Below every rotor of a spraying drone, a twin nozzle hangs on a lance in the downwash. Distances are downward from the seat in the lance's socket.

- The socket takes a 16 mm round lance over the first 48 mm. The lance is glued in and pegged by a 2.9 mm tapping screw from one side at 38 mm.
- The nozzle clamps round 16 mm over the last 18 mm, and its shoulder stops the lance at 182 mm. It weighs 56 g.
- A hose barb stands up inside the lance to 168 mm.
- A 6 mm hose comes in from the screw's side, about 30 degrees off the lance's axis, crosses its wall at 87 mm and runs down inside to the barb. It must not kink or chafe.
- Wet chemicals.
- Six per machine, 1,200 a year.

A hose that ends inside the lance calls for a tube. The load is only 56 g of nozzle in moving air, so I take the lightest practical stock, 16 x 1 mm 6061-T6, sawn to 182 mm and, once machined, dipped in paint against the chemicals, which also get into the bore where the hose enters. Its 14 mm bore leaves the 6 mm hose free to curve.

The hose slants through the wall, so a round hole would force a tight bend. I mill a slot 8 mm wide and 36 mm long through one wall only, centred at 87 mm, which leaves the hose 1 mm free on each side. It runs from 69 to 105 mm, clear of the socket above and the nozzle clamp below, so both grip a full round section. The far wall stays whole. Sharp edges would chafe the hose, as 1 mm of room won't keep a hose that moves in the downwash off them. So before the lance is painted, I round the slot's edges to 0.4 mm, outside and inside, which is nearly all that a 1 mm wall allows. A 2.3 mm pilot hole at 38 mm lets the tapping screw cut into the wall and peg the lance, should the glue let go.

The model, in build123d:

```python
"""Nozzle rod, lying along x, which points down in use.

The socket's seat is at x = 48, so the lance runs from x = 48 to 230. Screw and hose come in from +z.
ROD_TOP, ROD_END, ROD_KEY_Z and ROD_SLOT_Z give places along x as heights, hence their minus signs.
"""

from build123d import *

ROD_KEY_Z = -86
ROD_D, ROD_WALL, ROD_TOP, ROD_END = 16, 1, -48, -230
ROD_SLOT_Z, ROD_SLOT = -135, (8, 36)


def along(at, way):
    """A place whose z points the given way."""
    return Plane(at, z_dir=way).location


def bore(at, way, d, depth, mode=Mode.SUBTRACT):
    """A round hole (or, added, a round boss) in the part being built, from a point the given way."""
    add(along(at, way) * Solid.make_cylinder(d / 2, depth), mode=mode)


def tube(d, wall, start, end, holes=()):
    """Round tube along x, with holes given by mouth, direction, diameter and depth."""
    with BuildPart() as piece:
        with BuildSketch(Plane.YZ.offset(start)):
            Circle(d / 2)
            Circle(d / 2 - wall, mode=Mode.SUBTRACT)
        extrude(amount=end - start)
        for hole in holes:
            bore(*hole)
    return piece.part


ROD_PILOT, ROD_EDGE = 2.3, 0.4

with BuildPart() as piece:
    add(tube(ROD_D, ROD_WALL, -ROD_TOP, -ROD_END, [((-ROD_KEY_Z, 0, ROD_D / 2), (0, 0, -1), ROD_PILOT, 3)]))
    with BuildSketch():  # the spray tube enters here
        with Locations((-ROD_SLOT_Z, 0)):
            SlotOverall(ROD_SLOT[1], ROD_SLOT[0])
    extrude(amount=ROD_D, mode=Mode.SUBTRACT)
    rims = [e for e in piece.edges().filter_by(Axis.Z, reverse=True) if e.center().Z > 1 and abs(e.center().X + ROD_SLOT_Z) < ROD_SLOT[1]]
    fillet(rims, ROD_EDGE)  # the slot's edges, outside and inside, so that they don't chafe the hose

result = piece.part
```
